The spray tank of our drone is a rotationally moulded HDPE shell with a wall of 2.5 mm. It has a plain 111 mm hole, in a flat 132 mm across that leans 7°. Please design the neck that turns this hole into a filler; 1000 a year.

Datum: the hole's centre on the outer surface, z outward.

The cap has a 115 x 3 mm female thread. When shut, its mouth is at z 11.6 and its foam seal, 105 to 115.6 mm across, presses on your rim at z 27. A rubber strap, 13 mm wide, keeps the cap from getting lost; it needs an upright face 68 mm in front of the axis, with a 2.9 mm tapping screw at z 4.5.

Leave at least 90 mm clear for a bucket and a gloved hand. The joint to the tank must stay tight for good, against farm chemicals and a cap pulled up hard by hand.

A permanent, tight joint to an HDPE tank is best welded, so the neck is HDPE too. It is round, so it can be spin-welded: a 2.5 mm long spigot, 110.8 mm across, centres it in the hole, and a 116.6 mm ring rests on the surface.

It is injection moulded with a plain drafted neck, and the thread is turned afterwards. That spares an unscrewing or split mould for 1000 parts a year, and the thread has no parting line.

The bore is 107 mm, which leaves 2 mm of wall at the thread's root of 111.1 mm. The full thread starts at z 14, above a 5 mm relief where the tool runs out, so the cap engages for about three turns. The rim is a flat ring some 2 mm wide, which bites into the foam with little force.

For the strap, a small lug 14 mm wide stands in front of the ring, joined to it by a 5.8 mm web. The web gives the screw an 8.5 mm deep pilot hole of 2.2 mm.

Lug and web end at z 1.5. If they reached down to z 0, level with the ring's weld face, they would scrape over the tank as the neck spins and sinks into the melt. This still leaves 1.9 mm under the pilot hole. The welder must be one that stops at a set angle, so that the lug ends up in front.

The part in build123d (millimetres):

```python
"""Filler neck. Spin-welded into the tank, whose mould can't form a leaning thread"""

import math
from typing import NamedTuple
from build123d import *

Y = Vector(0, 1, 0)
Z = Vector(0, 0, 1)
RIB_DRAFT = 0.6
DRILL_POINT = 118
TAPPER_PILOT = 2.2
RELIEF = 5
TANK_WALL = 2.5
FILLER_HOLE = 111
NECK_THREAD, NECK_PITCH, NECK_BORE, NECK_H, NECK_RING, NECK_RING_H = 115, 3, 107, 27, 116.6, 9
LUG_Y, LUG_W, LUG_WEB, LUG_PILOT, LUG_SCREW_Z = 68, 14, 5.8, 8.5, 4.5
LUG_FOOT = 1.5  # keeps lug and web off the tank as the neck spins and sinks into the melt


def tan(angle):
    return math.tan(math.radians(angle))


class Bore(NamedTuple):
    """A drilled hole: depth is that of the full diameter, and the drill's point follows."""

    at: Vector
    along: Vector
    d: float
    depth: float
    mouth: float = 0
    reamed: bool = False
    thread: float = 0
    pitch: float = 0
    thread_depth: float = 0


def spot(place, x=0, y=0, z=0):
    return (place * Pos(x, y, z)).position


def heading(place, way):
    return spot(place, *way) - place.position


def facing(at, way):
    return Plane(Vector(at), z_dir=way).location


def outline(points, radius=0, inset=0):
    if sum(a[0] * b[1] - a[1] * b[0] for a, b in zip(points, [*points[1:], points[0]])) < 0:
        points = points[::-1]
    with BuildSketch() as flat:
        Polygon(*points, align=None)
        if inset:
            offset(amount=-inset, kind=Kind.INTERSECTION)
        if radius:
            fillet(flat.vertices(), radius)
    return flat.sketch


def turned(profile, place=Pos(), mode=Mode.ADD):
    """Revolves (diameter, z) points about the z axis of place."""
    revolve(place * (Plane.XZ * outline([(d / 2, z) for d, z in profile])), Axis(place.position, heading(place, Z)), mode=mode)


def rib(top, z, depth, draft=RIB_DRAFT, mode=Mode.ADD):
    """A wall whose rectangular top (length, width, x, y) lies at z, and which thickens on its way down (up, if depth is negative)."""
    length, width, x, y = top
    grow = abs(depth) * tan(draft)
    with Locations((x, y, z - depth / 2)):
        Wedge(length + 2 * grow, abs(depth), width + 2 * grow, grow, grow, length + grow, width + grow, rotation=(math.copysign(90, depth), 0, 0), mode=mode)


def drill(holes):
    for hole in holes:
        first = hole.thread or hole.d
        mouth = [(hole.mouth + 2, -1), (first, (hole.mouth - first) / 2)] if hole.mouth else [(first, 0)]
        thread = [(first, hole.thread_depth), (hole.d, hole.thread_depth)] if hole.thread else []
        point = hole.depth + hole.d / 2 / tan(DRILL_POINT / 2)
        turned([(0, mouth[0][1]), *mouth, *thread, (hole.d, hole.depth), (0, point)], facing(hole.at, hole.along), Mode.SUBTRACT)


def threaded_neck(d, pitch, low, high):
    """The (diameter, z) outline of an outside thread, from its chamfered end down to the relief at its shoulder."""
    root = round(d - 1.3 * pitch, 1)
    return [(root, high), (d, high - (d - root) / 2), (d, low + RELIEF), (root, low + RELIEF), (root, low)]


NECK_HOLES = [Bore(Vector(0, -LUG_Y, LUG_SCREW_Z), Y, TAPPER_PILOT, LUG_PILOT)]


def filler_neck_blank(outside):
    with BuildPart() as neck:
        turned([(NECK_BORE, NECK_H), *outside, (NECK_RING - 0.4, NECK_RING_H), (NECK_RING, 0), (FILLER_HOLE - 0.2, 0), (FILLER_HOLE - 0.6, -TANK_WALL), (NECK_BORE + 0.8, -TANK_WALL)])
        rib((LUG_W, 2, 0, 1.1 - LUG_Y), NECK_RING_H, NECK_RING_H - LUG_FOOT)
        rib((LUG_WEB, 11, 0, 6.5 - LUG_Y), NECK_RING_H, NECK_RING_H - LUG_FOOT)
    return neck.part


blank = filler_neck_blank(threaded_neck(NECK_THREAD, NECK_PITCH, NECK_RING_H, NECK_H))
holes = NECK_HOLES

with BuildPart() as piece:
    add(blank)
    drill(holes)

result = piece.part
```
